Design the stem that turns a vacuum butterfly valve's disc. Heights y run up the stem from the bore axis; x is along the bore, valve shut.

- Greased holes: Ø8 from y = 20 to 30; Ø6 from -20 to -27.5, with a blind end at -28, which must not trap air.
- Well Ø15, floor at 31. A screw head above it, underside at 32.5, reaches within 6.25 of the axis and must retain the stem.
- Two O-rings 5.5 x 1.5 seal the Ø8 hole, squeezed 20 to 28%.
- A Ø37 plate lies at x = 1. M3 x 10 screws at y = ±9 enter from -x and need 4 mm in threads starting at x = 3.
- Hub: D hole Ø8, flat at x = -3, 9.5 deep, underside held at y = 32.65.

Loads: 110 N from the disc; 2.5 N m; at the shut stop, 970 N sideways at y = 35 with 150 N square to it at y = 68. Make 2,000 yearly.

The push at the stop decides the material. At the top of the Ø8 hole it bends the stem by √((150 × 38)² + (970 × 5)²) = 7,500 N mm. A ring groove of Ø5.7 has 18.2 mm³, so it may see 410 MPa, twice what annealed 304 bears. I use 17-4PH bar, already aged to 1,000 MPa yield, turned and then milled.

The Ø5.7 grooves, 2 mm wide at y = 22.5 and 25.5, squeeze the rings 23%. The journals are 0.04 mm under their holes and stay fully round, since the flats for the disc end by y = ±19.

A Ø14.8 collar, 1.4 thick, rests in the well with 0.1 mm of play under the screw head. One flat at x = 1 carries the plate; another at x = -3 seats the screw heads, giving 4 mm of thread. The D flat's shoulder at y = 32.65 sets the hub's height. A Ø1.5 hole up the pivot meets a cross hole at y = -17 and vents the blind end.

The part in FreeCAD (millimetres):

```python
"""Stem."""

from math import radians, tan

import FreeCAD as App
import Part
from FreeCAD import Vector

HUB_SEAT = 32.5  # flat on the valve's body under the screw head, from the bore's axis
WELL_DEPTH = 1.5
WELL_FLOOR = HUB_SEAT - WELL_DEPTH
DRILL_POINT = 140
END_CHAMFER = 0.8  # on both ends
FLAT = 1
SCREW_CLEAR = 3.4
SCREW_YS = (-9, 9)
STEM_D, PIVOT_D, PLAY = 8, 6, 0.04
STEM_TIP, STEM_SHOULDER, STEM_TOP = -27, -19, 41.5
COLLAR_D, END_PLAY = 14.8, 0.1  # the collar lies between the well's floor and the stop screw's head
COLLAR_TOP = HUB_SEAT - END_PLAY
FLAT_L, STEP, STEP_L = 38, 3, 26  # flats for the disc and the screw heads; both journals stay round
VENT_D, VENT_Y, VENT_DEPTH = 1.5, -17, 10  # vents the pivot's blind hole to the bore
CENTRE_D, CENTRE_ANGLE = 2.5, 60  # centre hole at the vent's mouth
SOCKET_FLAT = 3  # flat of the hub's D hole
DRIVE_FLAT = SOCKET_FLAT - PLAY
STEM_GROOVE_D, STEM_GROOVE_W, STEM_GROOVE_YS = 5.7, 2, (22.5, 25.5)
HUB_GAP = 0.15
HUB_Y = HUB_SEAT + HUB_GAP


def blind_hole(d, depth):
    """A drilled hole with its point, down from z = 0."""
    point = d / 2 / tan(radians(DRILL_POINT / 2))
    profile = Part.makePolygon([Vector(0, 0, 0), Vector(0, 0, -depth - point), Vector(d / 2, 0, -depth),
                                Vector(d / 2, 0, 0), Vector(0, 0, 0)])
    return Part.Face(profile).revolve(Vector(0, 0, 0), Vector(0, 0, 1), 360)


def cross_hole(d, y):
    """A hole through the stem along x."""
    hole = Part.makeCylinder(d / 2, 2 * STEM_D, Vector(-STEM_D, y, 0), Vector(1, 0, 0))
    hole.rotate(Vector(0, y, 0), Vector(1, 0, 0), -90)  # seam on the +y side, clear of the vent
    return hole


r, pivot_r, c = (STEM_D - PLAY) / 2, (PIVOT_D - PLAY) / 2, END_CHAMFER
vent = blind_hole(VENT_D, VENT_DEPTH)
vent.Placement = App.Placement(Vector(0, STEM_TIP, 0), App.Rotation(Vector(1, 0, 0), 90))

points = [(0, STEM_TIP), (pivot_r - c, STEM_TIP), (pivot_r, STEM_TIP + c), (pivot_r, STEM_SHOULDER),
          (r, STEM_SHOULDER + r - pivot_r)]
for y in STEM_GROOVE_YS:
    low, high = y - STEM_GROOVE_W / 2, y + STEM_GROOVE_W / 2
    points += [(r, low), (STEM_GROOVE_D / 2, low), (STEM_GROOVE_D / 2, high), (r, high)]
points += [(r, WELL_FLOOR), (COLLAR_D / 2, WELL_FLOOR), (COLLAR_D / 2, COLLAR_TOP),
           (r, COLLAR_TOP), (r, STEM_TOP - c), (r - c, STEM_TOP), (0, STEM_TOP), (0, STEM_TIP)]
profile = Part.Face(Part.makePolygon([Vector(x, y, 0) for x, y in points]))
stem = profile.revolve(Vector(0, 0, 0), Vector(0, 1, 0), 360)

stem = stem.cut(Part.makeBox(r, FLAT_L, 2 * r, Vector(FLAT, -FLAT_L / 2, -r)))
stem = stem.cut(Part.makeBox(r, STEP_L, 2 * r, Vector(-STEP - r, -STEP_L / 2, -r)))
stem = stem.cut(Part.makeBox(r, STEM_TOP - HUB_Y, 2 * r, Vector(-DRIVE_FLAT - r, HUB_Y, -r)))

for y in SCREW_YS:
    stem = stem.cut(cross_hole(SCREW_CLEAR, y))
stem = stem.cut(cross_hole(VENT_D, VENT_Y))
stem = stem.cut(vent)
centre_depth = CENTRE_D / 2 / tan(radians(CENTRE_ANGLE / 2))
stem = stem.cut(Part.makeCone(CENTRE_D / 2, 0, centre_depth, Vector(0, STEM_TIP, 0), Vector(0, 1, 0)))

result = stem
Part.show(result)
```
